Two belt drives in a robot's wrist each need two pulleys at 1:1. All four shaft ends are the same, so one design should serve: 1,600 pieces a year. The shaft is 14 mm and runs 17 mm from a shoulder to its end. Its 5 mm key stands 2 mm proud and has 7 mm of straight flank. The belt is HTD 5M, 9 mm wide, and runs from 8 to 17 mm out from the shoulder. The centre distances are set for 24 teeth. A loose 44 mm disc, pressed on by a screw in the shaft's end, guides the belt on the outside. Peak torque is 1.3 N·m, at up to 5,400 rpm, with frequent reversals. Low inertia helps. The drives run dry under a cover.

The belt pull is small: 1.3 N·m on a 19.1 mm pitch radius is 68 N. The key presses on the hub with 1.3/0.007 = 186 N over about 14 mm², or 13 MPa. Aluminium 6061-T6 carries that and keeps inertia low. Each piece is turned from bar, then the 24 grooves are milled and the keyway broached.

The toothed part is 37 mm across and 11 mm long, so the belt has 1 mm to spare at each end. On the shoulder side a 44 mm rim is turned on as the inner belt guide. The outer end has none, which lets the cutter run out and the belt slip on before the disc closes it.

At 18 mm long the pulley stands 1 mm past the shaft, so the screw clamps it against the shoulder. From the keyway's corners 6.7 mm remains to the groove bottoms.

The part in CadQuery (millimetres):

```python
"""Pulley."""

import math
import cadquery as cq


def polar(r, angle, about=(0, 0)):
    return about[0] + r * math.cos(math.radians(angle)), about[1] + r * math.sin(math.radians(angle))


LEAD = 0.5
MOTOR_60_SHAFT, MOTOR_60_KEY = 14, (5, 2)
PULLEY_TEETH = 24
BELT_W = 9
PULLEY_L = 18


def tangents(rings):
    """Start, middle and end of each arc of an outline."""
    ways = [math.degrees(math.atan2(b[1] - a[1], b[0] - a[0]) - math.acos((a[2] - b[2]) / math.dist(a[:2], b[:2]))) for a, b in zip(rings, rings[1:] + rings[:1])]
    arcs = []
    for (u, v, r), come, go in zip(rings, ways[-1:] + ways, ways):
        turn = (go - come) % 360 if r > 0 else -((come - go) % 360)
        arcs.append([polar(r, come + turn * t, (u, v)) for t in (0, 0.5, 1)])
    return arcs


def contour(plane, outline):
    arcs = tangents(outline)
    sketch = plane.moveTo(*arcs[0][0]).threePointArc(*arcs[0][1:])
    for start, middle, end in arcs[1:]:
        sketch = sketch.lineTo(*start).threePointArc(middle, end)
    return sketch.close()


def keyway_reach(bore, key):
    return bore / 2 + key[1] + 0.3


PULLEY_R, PULLEY_RIM, PULLEY_BORE, TOOTH_Z = 18.5, 22, MOTOR_60_SHAFT / 2 + 0.01, PULLEY_L - BELT_W - 2
GROOVE_DEPTH, GROOVE_R, TIP_R, TIP_ANGLE = 2.2, 1.65, 0.5, 6.9  # the HTD 5M groove, ISO 13050 type H: 3.3 wide, flared 8.6 degrees a side, with rounded tips
GROOVES = [((*polar(PULLEY_R - TIP_R, a - TIP_ANGLE), TIP_R), (*polar(PULLEY_R - GROOVE_DEPTH + GROOVE_R, a), -GROOVE_R), (*polar(PULLEY_R - TIP_R, a + TIP_ANGLE), TIP_R))
           for a in range(0, 360, 360 // PULLEY_TEETH)]
PULLEY_OUTLINE = [ring for groove in GROOVES for ring in groove]
FLANGE_SECTION = [
    (PULLEY_BORE, LEAD),
    (PULLEY_BORE + LEAD, 0),
    (PULLEY_RIM - LEAD, 0),
    (PULLEY_RIM, LEAD),
    (PULLEY_RIM, TOOTH_Z - 0.5),
    (PULLEY_R + 0.5, TOOTH_Z),
    (PULLEY_BORE, TOOTH_Z),
]

flange = cq.Workplane("XZ").polyline(FLANGE_SECTION).close().revolve(360, (0, 0, 0), (0, 1, 0))
teeth = (
    contour(cq.Workplane("XY", origin=(0, 0, TOOTH_Z)), PULLEY_OUTLINE)
    .moveTo(0, 0)
    .circle(PULLEY_BORE)
    .extrude(PULLEY_L - TOOTH_Z)
)
# DIN 6885
keyway = cq.Workplane("XY").box(keyway_reach(MOTOR_60_SHAFT, MOTOR_60_KEY), MOTOR_60_KEY[0], PULLEY_L, centered=(False, True, False))

result = flange.union(teeth).cut(keyway)
```
